- A dry box at the stern of an underwater robot, where the tether, the hull's lead and four accessories are joined. Datum: the middle of its aft face; x across, y up, z forward.
- Six bulkhead connectors face aft: 7/16-20 UNF, 12 mm of thread, each sealed by an O-ring on the face. Their plugs are 17 mm thick and are undone by hand.
- It hangs from a bar whose underside is at y = 29.5, with M5 threads at x = ±72, z = 6.
- Two deck tabs overhang its ends, from x = ±88 outward and from z = 11 to 35, with their undersides at y = 19.5.
- The uprights beside it are 222 mm apart. Cables pass 36 mm ahead of the aft face.
- A lid 7 mm thick, with a 2 mm pilot, closes the front with M3 × 16 screws.
- The splices inside need 15 mm of depth.
- 3.02 MPa outside, sea water; 40 a year.

Fingers set the pitch. At 36 mm there are 19 mm between plugs, and six in a row give a box 218 mm long, which passes between the uprights.

It is milled from solid acetal, which needs no coating or anode and gives the connectors' O-rings a flat face. The floor is 12 mm thick, the connectors' thread length. A 15 mm room lies ahead of it, so box and lid together take 34 mm.

The lid's pilot, if solid, fills 2 mm of that room and leaves the splices 13 mm, 2 mm less than they need. The lid's designer is therefore asked to hollow it to a rim 3 mm wide, which gives the full 15 mm over the middle 9.8 mm of the room's height, and to cut the thread of the lid's M8 test plug from 8 mm to 7 mm, as it would otherwise stand 1 mm into the room. The box is drawn for that lid, with its room 15 mm deep. A room 2 mm deeper would push the lid's screw heads into the cables.

The room is only 16 mm high, with walls of 11 mm. Taken as a cantilever from the floor, a long wall sees 3 × 3.02 × 15²/11² = 17 MPa, and the lid's pilot props its free edge as well.

Round the room runs a groove for a 2 mm O-ring, and outside it twelve M3 threads, above and below each connector.

Two ears reach up to the bar. Their 5.5 mm holes run down inside the 12 mm floor, midway between connectors, and so never open the dry room.

The model, in CadQuery:

```python
"""Junction box."""

import cadquery as cq

PLATE_T = 10
DECK_Z = 190
DECK_TOP = DECK_Z + PLATE_T
JUNCTION_Z, JUNCTION_PITCH, JUNCTION_ROOM, JUNCTION_DEPTH = 170.5, 36, 16, 15  # the room's height and depth
JUNCTION_WALL = 11
JUNCTION_LAND = 1.5
JUNCTION_CORD = 2
LID_SCREW_Y = 15.5
LID_THREAD = 10.5
FACE_GROOVE = {1.5: (2.1, 1.15), 2: (2.7, 1.5)}  # width and depth for a face seal's cord
PITCH = {2: 0.4, 2.5: 0.45, 3: 0.5, 4: 0.7, 5: 0.8, 6: 1, 8: 1.25, 10: 1.5, 11.11: 1.27}  # 11.11 is 7/16-20 UNF
TAP_DRILL = {2: 1.6, 2.5: 2.05, 3: 2.5, 4: 3.3, 5: 4.2, 6: 5, 8: 6.8, 10: 8.5, 11.11: 9.9}
CLEARANCE = {2: 2.4, 2.5: 2.9, 3: 3.4, 4: 4.5, 5: 5.5, 6: 6.6}
SIDES = (1, -1)


def drilled_depth(size, depth):
    return round(depth + 2.5 * PITCH[size], 1)


def tap(size, depth):
    """Blind tapped holes, with the drill's run-out and point."""
    core, end = TAP_DRILL[size] / 2, drilled_depth(size, depth)
    return (
        cq.Workplane("XZ")
        .polyline([(0, 1), (size / 2, 1), (size / 2, -depth), (core, -depth), (core, -end), (0, -end - 0.6 * core)])
        .close()
        .revolve(360, (0, 0), (0, 1))
        .val()
    )


CONNECTOR_THREAD = 12
JUNCTION_POINTS = [(s * 2 * JUNCTION_PITCH, CONNECTOR_THREAD / 2) for s in SIDES]
CONNECTOR_POINTS = [(k * JUNCTION_PITCH, 0) for k in (-0.5, 0.5, -2.5, -1.5, 1.5, 2.5)]
JUNCTION_T, JUNCTION_HALF = CONNECTOR_THREAD + JUNCTION_DEPTH, JUNCTION_ROOM / 2 + JUNCTION_WALL
LID_POINTS = [(x, s * LID_SCREW_Y) for x, _ in CONNECTOR_POINTS for s in SIDES]


def junction_plan(beyond=0):
    """The length and height of the room for the splices, or of a slot that lies beyond it."""
    height = JUNCTION_ROOM + 2 * beyond
    return 2 * CONNECTOR_POINTS[-1][0] + height, height


width, depth = FACE_GROOVE[JUNCTION_CORD]
ear = DECK_TOP - JUNCTION_Z
ear_end = CONNECTOR_POINTS[-1][0] - 1

part = (
    cq.Workplane("XY")
    .slot2D(*junction_plan(JUNCTION_WALL))
    .extrude(JUNCTION_T)
    .union(  # two ears reach up to the tether bar
        cq.Workplane("XY")
        .pushPoints([(x, ear / 2) for x, _ in JUNCTION_POINTS])
        .rect(16, ear)
        .extrude(JUNCTION_T)
    )
)
part = part.edges("|Z and >Y").fillet(2)
part = (
    part.edges("|Z")
    .edges(cq.selectors.BoxSelector((-ear_end, JUNCTION_HALF - 0.1, 0), (ear_end, JUNCTION_HALF + 0.1, JUNCTION_T)))
    .fillet(6)
)

top = cq.Workplane("XY", origin=(0, 0, JUNCTION_T))
part = part.cut(top.slot2D(*junction_plan()).extrude(-JUNCTION_DEPTH))
part = part.cut(
    cq.Workplane("XY", origin=(0, 0, JUNCTION_T))
    .slot2D(*junction_plan(JUNCTION_LAND + width))
    .slot2D(*junction_plan(JUNCTION_LAND))
    .extrude(-depth)
)

lid_tap = tap(3, LID_THREAD)
part = part.cut(
    cq.Workplane("XY", origin=(0, 0, JUNCTION_T)).pushPoints(LID_POINTS).eachpoint(lambda loc: lid_tap.moved(loc))
)
part = part.cut(
    cq.Workplane("XY").pushPoints(CONNECTOR_POINTS).circle(11.11 / 2).extrude(CONNECTOR_THREAD + 1)
)
part = part.cut(
    cq.Workplane("XZ", origin=(0, -JUNCTION_HALF, 0))
    .pushPoints(JUNCTION_POINTS)
    .circle(CLEARANCE[5] / 2)
    .extrude(-(ear + JUNCTION_HALF + 1))
)

result = part
```
